Eight 10 mm square arms leave the hub of a camera drone 45° apart, and this ring lies under them to clamp them against a matching ring on top, so that no arm swings about its hub bolts when its motor twists it with up to 0.31 N m about the vertical. Measured from the hub's centre, the upper ring has 3.2 mm holes 95 mm out along each arm and 7.5 mm to either side of its centre line, and four 10 mm posts with M3 threads stand between the rings at radius 105.5, midway between arms and 90° apart, to carry a cover. Motor leads rise inside radius 89 and the legs begin at 113; build 500 a year for dry, dusty use up to 40 °C.

The twist is small: even if an arm's two screws, 15 mm apart, took all 0.31 N m, that would be 21 N each. So the room and the holes set the size. A flat ring from radius 90 to 110 fits between the leads and the legs.

It is routed from 2 mm G10, which needs no tool of its own and holds pressed-in nuts well. The sixteen clamping holes are 4.2 mm, for M3 broaching nuts. Nobody then has to hold a loose nut under the aircraft while the screws go in from above. The screws pass 1 mm clear of the arms' sides, so the grip comes from clamping and not from the shanks. The four cover posts get plain 3.2 mm holes, because their screws come up from below into the posts' own threads. About 3 mm of laminate remains between the holes and the nearest edge.

CAD program (CadQuery, mm):

```python
"""Hub ring."""

import math
import cadquery as cq

M3_CLEAR = 3.2
ARMS = 8
ARM_STEP = 360 / ARMS
PLATE_T = 2
RING_IN, RING_OUT = 90, 110
RING_SCREW_R, RING_SCREW_Y = 95, 7.5
PRESS_NUT_HOLE = 4.2
DOME_SCREW_R = 105.5


def polar(r, angle):
    return r * math.cos(math.radians(angle)), r * math.sin(math.radians(angle))


def turned(x, y, angle):
    c, s = polar(1, angle)
    return x * c - y * s, x * s + y * c


ARM_ANGLES = [k * ARM_STEP for k in range(ARMS)]
RING_SCREWS = [turned(RING_SCREW_R, s * RING_SCREW_Y, a) for a in ARM_ANGLES for s in (-1, 1)]
DOME_SCREWS = [polar(DOME_SCREW_R, a + ARM_STEP / 2) for a in ARM_ANGLES[::2]]

ring = (
    cq.Workplane("XY")
    .circle(RING_OUT)
    .circle(RING_IN)
    .extrude(PLATE_T)
    .faces(">Z")
    .workplane(origin=(0, 0, PLATE_T))
    .pushPoints(RING_SCREWS)
    .hole(PRESS_NUT_HOLE)
    .faces(">Z")
    .workplane(origin=(0, 0, PLATE_T))
    .pushPoints(DOME_SCREWS)
    .hole(M3_CLEAR)
)

result = ring
```
